- Four motor leads, 4 and 5 mm thick, run through the middle of a robot's forearm drive. This part keeps them off a hollow shaft that spins round them at up to 1,875 rpm.
- Datum: the floor of a recess in the aluminium output flange, with z forward. The part turns with this flange, up to one turn each way, while the leads enter from the fixed side behind.
- The flange has a 27 mm bore, 9 mm long, and three M3 threads on a 39 mm circle. Other screw heads leave a free circle of 50 mm on the floor.
- The spinning bore is 29 mm wide, from z = -10 to -77.5. Screw heads turn with it as far as z = -80.5.
- A fixed grommet begins at z = -86.
- The leads must slide without chafing for years. No grease.
- 400 a year.

The leads slide and twist inside, so the surface matters most. Acetal is slippery without grease and does not cut insulation. At 400 a year it is turned from rod; an injection mould would hardly pay.

The tube reaches to z = -84. That is 3.5 mm past the last turning screw heads and 2 mm short of the grommet, so the leads are covered over the whole spinning length.

The bore is 23 mm. Outside, the first 10 mm measure 26.9 mm and fit the flange's 27 mm bore, which centres the tube. Behind that it narrows to 26.4 mm, so at least 1 mm stays free all round in the spinning shaft. The wall there is 1.7 mm.

A head of 46 x 3 mm carries the three M3 screws and stays inside the free circle. The bore's front edge has a 2 mm chamfer, where the leads spread out into the forearm, and the rear edge 0.6 mm.

The part in build123d (millimetres):

```python
"""Guard tube."""

import math
from collections import namedtuple
from build123d import *

STOCK = 3  # left on cast faces that are machined
LEAD_IN = 0.6  # chamfer of seats and pilots
DOWEL_FLOAT = 2  # a dowel that only clocks a piece stands in a slot so much longer than wide, which points at the pilot or the other dowel
PITCH = {3: 0.5, 4: 0.7, 5: 0.8, 6: 1, 8: 1.25, 10: 1.5, 12: 1.75, 14: 2}
TAP_DRILL = {3: 2.5, 4: 3.3, 5: 4.2, 6: 5, 8: 6.8, 10: 8.5, 12: 10.2, 14: 12}
CLEAR = {3: 3.4, 4: 4.5, 5: 5.5, 6: 6.6, 8: 9, 10: 11, 12: 13.5, 14: 15.5}
Wave = namedtuple("Wave", "od flange pcd screws screw body back face hub hub_pcd hub_screws hub_screw ratio")
J4_GEAR = Wave(115, 9, 102, 12, 4, 90, 27.5, 21, 76, 57, 12, 4, 50)  # hollow unit 25
J4_SEAT = 122
GUARD_D, GUARD_BORE, GUARD_HEAD, GUARD_PCD, GUARD_END = 27, 23, (46, 3), 39, 70
OUTPUT_T = 17
OUTPUT_RECESS = 6
TUBE_REAR_PCD = 108
TUBE_REAR_SCREWS = 16


class Holes(namedtuple("Holes", "name kind face spots d depth through", defaults=[False])):
    """Equal holes that start in a face. kind: tapped, drilled, reamed, milled (a counterbore), slot (for a dowel, along the face's x) or seat (a bore that fits, with its lead-in)."""

    def places(self, lift=0):
        return [self.face.location * Pos(x, y, lift) for x, y in self.spots]

    @property
    def drill_depth(self):
        return self.depth if self.through else self.depth + {"tapped": 3 * PITCH.get(self.d, 1), "reamed": 1.5}.get(self.kind, 0)

    @property
    def drill_d(self):
        return TAP_DRILL[self.d] if self.kind == "tapped" else round(self.d - 0.2, 1) if self.kind == "reamed" else self.d


def face(z, up=1, x=0, y=0):
    """A level face that looks up or down."""
    return Plane((x, y, z), x_dir=(1, 0, 0), z_dir=(0, 0, up))


def circle_of(pcd, count, start=0):
    return [(pcd / 2 * math.cos(a), pcd / 2 * math.sin(a)) for a in (math.radians(start + 360 * k / count) for k in range(count))]


def outline(points, plane=Plane.XY):
    """A sketch through (x, y) points; a third value rounds that corner."""
    with BuildSketch() as flat:
        Polygon(*[p[:2] for p in points], align=None)
        for x, y, radius in (p for p in points if len(p) > 2):
            fillet(flat.vertices().sort_by_distance((x, y, 0))[0], radius)
    shape = flat.sketch.face()
    return plane * (shape if shape.normal_at().Z > 0 else -shape)


def broken(points):
    """A half section (r, z); a third value chamfers that corner."""
    out = []
    for before, p, after in zip(points[-1:] + points, points, points[1:] + points[:1]):
        for q in (before, after) if len(p) > 2 else (p,):
            share = p[2] / math.dist(p[:2], q[:2]) if len(p) > 2 else 0
            out.append((p[0] + (q[0] - p[0]) * share, p[1] + (q[1] - p[1]) * share))
    return out


def turned(points):
    with BuildPart() as body:
        revolve(outline(broken(points), Plane.XZ), axis=Axis.Z)
    return body.part


def tube(bore, od, low, high):
    return turned([(bore / 2, low), (od / 2, low), (od / 2, high), (bore / 2, high)])


def dowel_slot(d):
    with BuildSketch() as slot:
        SlotOverall(d + DOWEL_FLOAT, d)
    return slot.sketch


def slotted(hole):
    """A dowel's hole as a slot that points at the pilot in the middle of its face."""
    at = hole.places()[0].position
    return hole._replace(kind="slot", face=Plane(at, x_dir=at - hole.face.origin, z_dir=hole.face.z_dir), spots=[(0, 0)])


def hole_tool(holes):
    r, core, deep = holes.d / 2, holes.drill_d / 2, holes.drill_depth
    if holes.kind == "slot":
        with BuildPart() as slot:
            extrude(dowel_slot(holes.d), amount=-deep)
        return slot.part
    if holes.kind == "seat":
        return turned([(0, STOCK + 1), (r + LEAD_IN, STOCK + 1), (r + LEAD_IN, 0), (r, -LEAD_IN), (r, -deep), (0, -deep)])
    if holes.through or holes.kind == "milled":
        return tube(0, holes.d, -deep, STOCK + 1 if holes.kind == "milled" else 1)
    step = [(r, -holes.depth), (core, -holes.depth)] if core < r else []
    return turned([(0, 1), (r, 1), *step, (core, -deep), (0, -deep - 0.6 * core)])


def cut(*features):
    """Cuts holes into the part that is being built."""
    for holes in features:
        tool = hole_tool(holes)
        with Locations(*holes.places()):
            add(tool, mode=Mode.SUBTRACT)


def by_name(*features):
    return {holes.name: holes for holes in features}


OUTPUT_FLOOR = OUTPUT_T - OUTPUT_RECESS
OUTPUT_HOLES = by_name(
    Holes("reducer screws", "drilled", face(OUTPUT_FLOOR), circle_of(J4_GEAR.hub_pcd, J4_GEAR.hub_screws), CLEAR[4], OUTPUT_FLOOR, True),
    Holes("tube screws", "tapped", face(OUTPUT_T), circle_of(TUBE_REAR_PCD, TUBE_REAR_SCREWS, 180 / TUBE_REAR_SCREWS), 5, OUTPUT_T, True),
    slotted(Holes("tube dowel", "slot", face(OUTPUT_T), [(0, TUBE_REAR_PCD / 2)], 4, 8)),
    Holes("guard screws", "tapped", face(OUTPUT_FLOOR), circle_of(GUARD_PCD, 3, 15), 3, 6),
)
GUARD_L = J4_SEAT + J4_GEAR.face + OUTPUT_FLOOR - GUARD_END
GUARD_SECTION = [(GUARD_D / 2 - 0.3, -GUARD_L, 0.4), (GUARD_D / 2 - 0.3, -12), (GUARD_D / 2 - 0.05, -10), (GUARD_D / 2 - 0.05, 0), (GUARD_HEAD[0] / 2, 0), (GUARD_HEAD[0] / 2, GUARD_HEAD[1], 0.5),
                 (GUARD_BORE / 2, GUARD_HEAD[1], 2), (GUARD_BORE / 2, -GUARD_L, 0.6)]
GUARD_HOLES = by_name(Holes("screws", "drilled", face(GUARD_HEAD[1]), OUTPUT_HOLES["guard screws"].spots, CLEAR[3], GUARD_HEAD[1], True))

with BuildPart() as guard:
    add(turned(GUARD_SECTION))
    cut(*GUARD_HOLES.values())

result = guard.part
```
